- This rear wall of a benchtop chiller holds hose ports and mains parts, and lets warm air out. Seen from behind, x is right of the middle, z above the bench, in mm.
- M4 threads behind it: base (±97, 39); deck bracket x −84, z 317 and 381; power supply, 65 × 42 apart about (53, 296).
- Covers lap its outside, with 4.5 mm holes: sides x ±112, z 122 and 341; top (±90, 409). The sides turn inward at z 408. Inner faces: sides x ±122, top z 431. The base's underside is at z 24.
- Two ports, x 93.5, z 170 and 77: 26 mm noses, M4 on a 30 mm square.
- Drain nose, 26 mm, on a separate bracket: (−87, 66).
- Evaporator's 17 mm grommets: x −64, z 124 and 197.
- At z 367: C14 inlet 20 × 28, x 59.5, M3 40 apart; breaker 21.5 × 44, x 91; optional serial socket 11 × 22, x 30.
- Hoses push 50 N; lifting loads side screws by up to 62 N.
- Keep 12 mm fingers out.
- 2,000 yearly.

This panel needs many openings at fixed places, so it is a turret-punched sheet: 1.5 mm steel, bent and powder-coated, as it is seen.

- Warm air leaves by 18 slots of 63 mm between evaporator and ports and nine of 28 mm at the power supply. All are 4 mm wide, so a 12 mm finger stays out.
- The drain hole is 32 mm, 3 mm clear all round its nose, because the separate bracket places that port. The other two holes are 27 mm, as those ports screw to the panel.
- Covers and mains inlet screw into tapped collars on the inside, which leaves the outside flat. M4 gets 2.8 mm of thread, so 62 N bears at 62 / (4 × 2.8) = 5.5 MPa.
- Side lips stiffen the panel. They stop at z 396, because the side covers turn inward at z 408.
- The serial opening is a knock-out, pushed out by 0.5 mm, and stays shut until a socket is fitted. The push alone would leave 1 mm of steel along its whole 66 mm edge, which takes about 66 × 1 × 250 MPa = 16.5 kN to shear. So that edge is cut right through, with a gap of 0.1 mm, except for two 1 mm tabs, one in the middle of each short side. They are also joined over 1 mm of thickness and give at about 2 × 1 × 1 × 250 = 500 N, which a tap with a hammer supplies.

The model, in CadQuery:

```python
"""Rear panel."""

import cadquery as cq

FLOOR_Z = 24
TOP_Z = 432
SKIN = 1
FRAME = 1.5
RELIEF, LIP, COLLAR_H = 4, 16, 1.3  # corner relief, stiffening flange, tapped collar (four turns of M4 with the sheet)
M4_CLEAR = 4.5
REAR_IN = SKIN + FRAME
CHASSIS_X = 120.5
TAB_Z = 396
SLOT_W, SLOT_PITCH = 4, 8.2
VENTS = [((54, 279), 28, 9), ((20.5, 126), 63, 18)]  # middle, length, count
INLET_AT, INLET_HOLE, INLET_EARS = (59.5, 367), (20, 28), 40  # IEC 60320 C14, screw mounted
BREAKER_AT = (91, 367)
BREAKER_HOLE = (21.5, 44)
KNOCKOUT_AT, KNOCKOUT, KNOCKOUT_H = (30, 367), (11, 22), 0.5  # for a D-sub 9, without its ears
KNOCKOUT_TAB, KNOCKOUT_GAP = 1, 0.1  # width of the tab in each short side, and of the cut round the rest
KEYHOLE_D, KEYHOLE_SLOT, KEYHOLE_RISE, KEYHOLE_X, KEYHOLE_Z = 17, 11, 9, -64, (124, 197)
KEYHOLES = [(KEYHOLE_X, z) for z in KEYHOLE_Z]
PORTS, DRAIN_AT, DRAIN_HOLE = [(93.5, 170), (93.5, 77)], (-87, 66), 32  # inlet, outlet
PORT_NOSE = (26, 8.5)
FLANGE_PITCH = 30
SUPPLY_AT = (53, 296)
SUPPLY_HOLES = (65, 42)


def grid(middle, pitch):
    return [(middle[0] + i * pitch[0] / 2, middle[1] + j * pitch[1] / 2) for i in (-1, 1) for j in (-1, 1)]


def both(x, *others):
    return [(side * x, v) for side in (1, -1) for v in others]


TOP_SCREWS = both(90, 409)
SIDE_SCREWS = both(112, 122, 341)
BASE_SCREWS = both(97, 39)
BRACKET_SCREWS = [(-84, 317), (-84, 381)]
PORT_SCREWS = [p for at in PORTS for p in grid(at, (FLANGE_PITCH, FLANGE_PITCH))]
INLET_SCREWS = [(INLET_AT[0], INLET_AT[1] + side * INLET_EARS / 2) for side in (-1, 1)]


def wall(y):
    """Workplane in x and z that looks to the rear."""
    return cq.Workplane("XZ", origin=(0, y, 0))


def rounds(y, points, d, depth):
    """Round bosses or holes from a wall plane."""
    return wall(y).pushPoints(points).circle(d / 2).extrude(depth)


def pad(y, at, size, depth):
    """A rectangular pad or window from a wall plane."""
    return wall(y).center(*at).rect(*size).extrude(depth)


def collars(body, points, thread=4):
    """Tapped collars that stand on the inner face of the sheet."""
    body = body.union(rounds(REAR_IN, points, thread + FRAME, -COLLAR_H))
    return body.cut(rounds(REAR_IN + COLLAR_H, points, thread, COLLAR_H + FRAME))


def bend_block(half_width, y, radius):
    """A block from y to the ends of the lips, with its rear corners rounded."""
    return (
        cq.Workplane("XY", origin=(0, y, FLOOR_Z))
        .box(2 * half_width, REAR_IN - FRAME / 2 + LIP - y, TAB_Z - FLOOR_Z, centered=(True, False, False))
        .faces("<Y")
        .edges("|Z")
        .fillet(radius)
    )


def end_wall(top):
    """An upright of the chassis, with a lip down each side."""
    sheet = bend_block(CHASSIS_X + FRAME / 2, SKIN, 2 * FRAME).cut(
        bend_block(CHASSIS_X - FRAME / 2, REAR_IN, FRAME)
    )
    return sheet.union(pad(REAR_IN, (0, (TAB_Z + top) / 2), (2 * (CHASSIS_X - RELIEF), top - TAB_Z), FRAME))


def rear_blank():
    panel = end_wall(TOP_Z - 3)
    for middle, length, count in VENTS:
        panel = panel.cut(
            wall(REAR_IN).center(*middle).rarray(1, SLOT_PITCH, 1, count).slot2D(length, SLOT_W).extrude(FRAME)
        )
    panel = panel.cut(rounds(REAR_IN, KEYHOLES, KEYHOLE_D, FRAME))
    panel = panel.cut(
        wall(REAR_IN)
        .pushPoints([(x, z + KEYHOLE_RISE / 2) for x, z in KEYHOLES])
        .slot2D(KEYHOLE_RISE + KEYHOLE_SLOT, KEYHOLE_SLOT, 90)
        .extrude(FRAME)
    )
    panel = panel.cut(pad(REAR_IN, INLET_AT, INLET_HOLE, FRAME))
    panel = panel.cut(pad(REAR_IN, BREAKER_AT, BREAKER_HOLE, FRAME))
    panel = panel.cut(rounds(REAR_IN, PORTS, PORT_NOSE[0] + 1, FRAME))
    panel = panel.cut(rounds(REAR_IN, [DRAIN_AT], DRAIN_HOLE, FRAME))
    screws = BASE_SCREWS + BRACKET_SCREWS + PORT_SCREWS + grid(SUPPLY_AT, SUPPLY_HOLES)
    panel = panel.cut(rounds(REAR_IN, screws, M4_CLEAR, FRAME))
    panel = collars(panel, TOP_SCREWS + SIDE_SCREWS)
    return collars(panel, INLET_SCREWS, 3)


result = (
    rear_blank()
    .cut(pad(REAR_IN, KNOCKOUT_AT, KNOCKOUT, FRAME))
    # A strip across the opening makes both tabs, and the pushed-out slug hangs on it
    .union(pad(REAR_IN - KNOCKOUT_H, KNOCKOUT_AT, (KNOCKOUT_TAB, KNOCKOUT[1]), FRAME - KNOCKOUT_H))
    .union(pad(REAR_IN - KNOCKOUT_H, KNOCKOUT_AT, [v - 2 * KNOCKOUT_GAP for v in KNOCKOUT], FRAME))
)
```
